This is the fixed conductor of one source pole in an indoor 800 A, 480 V transfer switch. It leads current from the cable lug to a contact tip of 20 x 20 x 3 mm, on which the moving blades press with 140 N.

Measure outward from the tip's centre, and up from the floor of the insulating block.
- The tip's face lies 13 mm up.
- At 45 mm out the block has an M8 insert, whose bolt also holds an arc runner.
- The lug's palm, 38 mm square, is centred at 87 mm, with four M8 bolts on a 19 mm square. The block has inserts, 15 mm long, for the inner two only. Under the outer two its floor is 6 mm thick, less a pocket 2 mm deep for each bolt's tip.
- The arc chute leaves 59 mm of width, and a magnet's seat ends 18.5 mm behind the tip's centre.

Keep the full section at 1.55 A/mm² or less. We need 4,800 a year.

800 A at 1.55 A/mm² asks for 516 mm². The tip's face lies 13 mm up and the tip is 3 mm thick, so the bar is 10 mm thick. A width of 52 mm then gives 520 mm² and stays 3.5 mm clear of the chute on each side.

It is copper ETP, sawn from flat bar, because a plain rectangle does the whole job. At 117 mm long it reaches from just behind the tip to the outer edge of the lug's palm, so both bear fully.

The runner's bolt and the inner lug bolts pass through 9 mm holes into the block, and clamp the bar down. The outer two holes are tapped M8 through the full 10 mm, as the floor below is too thin for an insert. The inner pair of holes leaves 340 mm² of bar, but there the lug's palm shares the current. Holes are drilled and tapped in a jig. Silver plating follows the brazing of the tip, whose heat would spoil it.

CAD program (FreeCAD, mm):

```python
"""Source terminal. The lug's inner bolts pass into the block; for the outer ones it is tapped.

y runs outward from the middle of the switch, so the tip's centre lies at y = 290. z = 0 is the block's floor."""

import FreeCAD as App
import Part
from FreeCAD import Vector

BAR_W, BAR_T = 52, 10
TERMINAL_FROM, TERMINAL_BOLT, LUG_Y = 279, 335, 377
LUG_PALM = 38
LUG_BOLTS = 19

INNER_ROW, OUTER_ROW = [[(x, y) for x in (-LUG_BOLTS / 2, LUG_BOLTS / 2)] for y in (-LUG_BOLTS / 2, LUG_BOLTS / 2)]


def bar(start, end, holes):
    flat = Part.makeBox(BAR_W, end - start, BAR_T, Vector(-BAR_W / 2, start, 0))
    return flat.cut([Part.makeCylinder(d / 2, BAR_T + 2, Vector(x, y, -1)) for x, y, d in holes])


rows = [(x, LUG_Y + y, d) for row, d in ((INNER_ROW, 9), (OUTER_ROW, 8)) for x, y in row]

result = bar(TERMINAL_FROM, LUG_Y + LUG_PALM / 2, [(0, TERMINAL_BOLT, 9)] + rows)
Part.show(result)
```
